The shut-off disc of a gas safety unit carries a rubber washer against a seat. Distances are from the face on which the washer lies; "back" is towards the magnet.

- Washer: 17 mm across, 1.5 mm thick, 5 mm hole. It must stay on without glue and let no gas past behind it.
- Seat: 13 mm across, up to 2° out of square, in a 20 mm chamber.
- Push rod: on the axis, 100 N. It needs something to push on at least 1 mm in front of the washer.
- Stem: 2.9 mm steel ball, centred 3.2 mm back, on a 2 mm neck. The disc must swivel 5° each way and not come off.
- Spring: 9.1 mm inside, 10.2 mm outside, ending 1.6 mm back; 1.0 to 1.9 N, to be kept central.
- Up to 150 °C; 40,000 cycles.
- 100,000 a year.

One turned piece can hold ball, spring and washer. It is aluminium 6061 in the T4 temper, soft enough for a lip to be closed round the ball.

That lip is 0.5 mm thick and 0.8 mm long, bent in by 30° to a 2.2 mm mouth. It keeps the 2.9 mm ball and meets the neck at about 5° of tilt. The ball pushes in the drill's 118° cone, where it will bed in slightly under 100 N.

The plate is 17 mm across and 0.8 mm thick, backed by a 10.5 mm hub on which the spring rests. An 8.8 mm spigot centres the spring.

In front, a 7.2 mm button on a 5.5 mm neck holds the washer. The neck is 1.25 mm long, so the rubber is squeezed by 17% under the button and stretched by 10% round the neck, which closes the path behind it. A 1 mm chamfer helps the washer over. The button stands 1.55 mm in front of the washer for the rod.

The model, in FreeCAD:

```python
"""Valve disc. The origin is the middle of its back face."""

import FreeCAD as App
import Part
from FreeCAD import Vector
from math import cos, radians, sin, tan

EDGE = 0.2
BALL_D = 2.9  # on the end of the stem
DISC_D = 17
DISC_T = 0.8
HUB_D, HUB_H, SPIGOT_D, SPIGOT_H = 10.5, 0.8, 8.8, 1
LIP_ROOT_D, LIP_T, LIP_L, LIP_ANGLE = 5, 0.5, 0.8, 30  # closed round the ball
BALL_DEPTH, LIP_START = 2.4, 0.4  # the ball's middle from the disc's back face, and the lip's bend from there
BALL_SEAT_D, DRILL_POINT = 3, 118
BUTTON_D, BUTTON_H, BUTTON_LEAD = 7.2, 1.8, 1
BUTTON_NECK_D = 5.5
BUTTON_NECK_H = 1.25
SEAT_TIP = BALL_D / 2 / sin(radians(DRILL_POINT / 2)) - BALL_DEPTH  # the ball bears in the drill's cone
crimped = True

seat_r, hub, front = BALL_SEAT_D / 2, HUB_H + SPIGOT_H, DISC_T + BUTTON_NECK_H
bend, closed = -BALL_DEPTH - LIP_START, radians(LIP_ANGLE if crimped else 0)
mouth_r, mouth_z = seat_r - LIP_L * sin(closed), bend - LIP_L * cos(closed)

# ball seat, lip, hub, plate and button
profile = [
    (0, SEAT_TIP),
    (seat_r, SEAT_TIP - seat_r / tan(radians(DRILL_POINT / 2))),
    (seat_r, bend),
    (mouth_r, mouth_z),
    (mouth_r + LIP_T * cos(closed), mouth_z - LIP_T * sin(closed)),
    (seat_r + LIP_T, bend),
    (LIP_ROOT_D / 2, -hub),
    (SPIGOT_D / 2 - EDGE, -hub),
    (SPIGOT_D / 2, EDGE - hub),
    (SPIGOT_D / 2, -HUB_H),
    (HUB_D / 2, -HUB_H),
    (HUB_D / 2, 0),
    (DISC_D / 2, 0),
    (DISC_D / 2, DISC_T),
    (BUTTON_NECK_D / 2, DISC_T),
    (BUTTON_NECK_D / 2, front),
    (BUTTON_D / 2, front),
    (BUTTON_D / 2, front + BUTTON_H - BUTTON_LEAD),
    (BUTTON_D / 2 - BUTTON_LEAD, front + BUTTON_H),
    (0, front + BUTTON_H),
]
points = [Vector(r, 0, z) for r, z in profile]
face = Part.Face(Part.makePolygon(points + points[:1]))
result = face.revolve(Vector(0, 0, 0), Vector(0, 0, 1), 360)
Part.show(result)
```
